- Bare board for the control circuit of a gel electrophoresis supply. Tracks, small parts and connector are laid out separately; 5 V only.
- Millimetres: x from the supply's left face, y rearward from its centreline.
- Hangs under four cover bosses at (28,-24), (61,-24), (61,33), (27,31), by 2.9 screws from below.
- Carries, on 0.5 square leads:
  - key switches at (18.5,-23), (49,-11), (37.5,26), (51.25,26); leads 4.5 x 6.5 apart
  - lamps at (33,-0.5), (44,8.25), (55,17); leads 2.54 apart in x
  - display at (44.4,39.5); two rows of eight, pitch 2.54, rows 12.7 apart
  - lid switch at (5.6,-17.6); three leads 5.08 apart in y, holes 1.4
  - Hall switch at (14.6,0); three leads 1.27 apart in y
- Obstacles: walls at x 2.4 and 68.6; chute to x 9.3, y ±8.7; 8.6 pillars at (9,±30.5), (61.5,50.5); screen at y 47.9; mains tabs forward of y -34.6.
- Key presses 3 N; 4 to 55 °C; 3,000 yearly.

Five kinds of component share one board, which has to pass between a chute, pillars and mains tabs. I use FR4, etched, drilled and routed to a stepped outline, 63 x 76.3 mm overall.

- **Outline:** a tongue in front of the chute reaches x = 3 for the lid switch. At the rear, a lobe to y = 47.3 takes the display's last row of leads and stays 0.6 mm off the screen. The front edge stops at y = -29, 5.6 mm from the mains tabs.
- **Thickness:** 1.6 mm. Take a strip 20 mm wide over the 57 mm between bosses, at 20 GPa: 3 N bends it 3 x 57³ / (48 x 20,000 x 6.83) = 0.08 mm.
- **Holes:** 3.2 mm for the screws. Most leads get 1 mm, as they measure 0.71 mm across corners. The Hall switch gets 0.75 mm, which leaves 0.52 mm between holes; 1 mm would leave 0.27 mm.
- **Corners:** 1 mm radius, so a 2 mm cutter can follow the inside ones.

The part in build123d (millimetres):

```python
"""Control board."""

from build123d import *

SIDES = (-1, 1)  # signs that mirror the lead patterns
PEG_X = 123.7
SUPPLY_X = 119
PEG_AT = (PEG_X - SUPPLY_X, 0)
KEEPER_AT = (11.1, 0)
KEYS = {"time down": (37.5, 26, 13, 11), "time up": (51.25, 26, 13, 11), "voltage": (49, -11, 15.5, 15.5), "start": (18.5, -23, 15.5, 15.5)}
KEY_AT = [key[:2] for key in KEYS.values()]
LAMPS = [(33 + 11 * k, -0.5 + 8.75 * k) for k in range(3)]
DISPLAY_AT = (44.4, 39.5)
BOARD_T = 1.6
CONTROL_PLAN = [(3, -25.3), (14, -25.3), (14, -29), (66, -29), (66, 42), (56.5, 42), (56.5, 47.3), (32, 47.3), (32, 36), (14, 36), (14, 8), (9.8, 8), (9.8, -9.3), (3, -9.3)]
CONTROL_HOLES = [(28, -24), (61, -24), (61, 33), (27, 31)]
MOUNT_D = 3.2
LEAD_D = 1
GRID = 2.54
LEVER_Y = -23
LEVER_PIVOT = 5.4
SWITCH_AT, SWITCH_HOLE = (PEG_AT[0] + 0.9, LEVER_Y + LEVER_PIVOT), 1.4
HALL_REACH = 3.3
HALL_HOLE = 0.75
HALL_AT = (KEEPER_AT[0] + HALL_REACH + 0.2, 0)
HALL_LEADS = [(0, k * GRID / 2) for k in (-1, 0, 1)]
TACT_LEADS = [(s * 2.25, t * 3.25) for s in SIDES for t in SIDES]
LAMP_LEADS = [(s * GRID / 2, 0) for s in SIDES]
SWITCH_LEADS = [(0, k * 2 * GRID) for k in (-1, 0, 1)]
DISPLAY_LEADS = [((k - 3.5) * GRID, s * 2.5 * GRID) for s in SIDES for k in range(8)]
corners = CONTROL_PLAN
holes = CONTROL_HOLES
leads = [(KEY_AT, TACT_LEADS, LEAD_D), (LAMPS, LAMP_LEADS, LEAD_D), ([DISPLAY_AT], DISPLAY_LEADS, LEAD_D),
                                                    ([SWITCH_AT], SWITCH_LEADS, SWITCH_HOLE), ([HALL_AT], HALL_LEADS, HALL_HOLE)]

with BuildPart() as board:
    with BuildSketch() as outline:
        Polygon(*corners, align=None)
        fillet(outline.vertices(), 1)
        with Locations(*holes):
            Circle(MOUNT_D / 2, mode=Mode.SUBTRACT)
        for places, pattern, d in leads:
            with Locations(*places), Locations(*pattern):
                Circle(d / 2, mode=Mode.SUBTRACT)
    extrude(amount=BOARD_T)

result = board.part
```
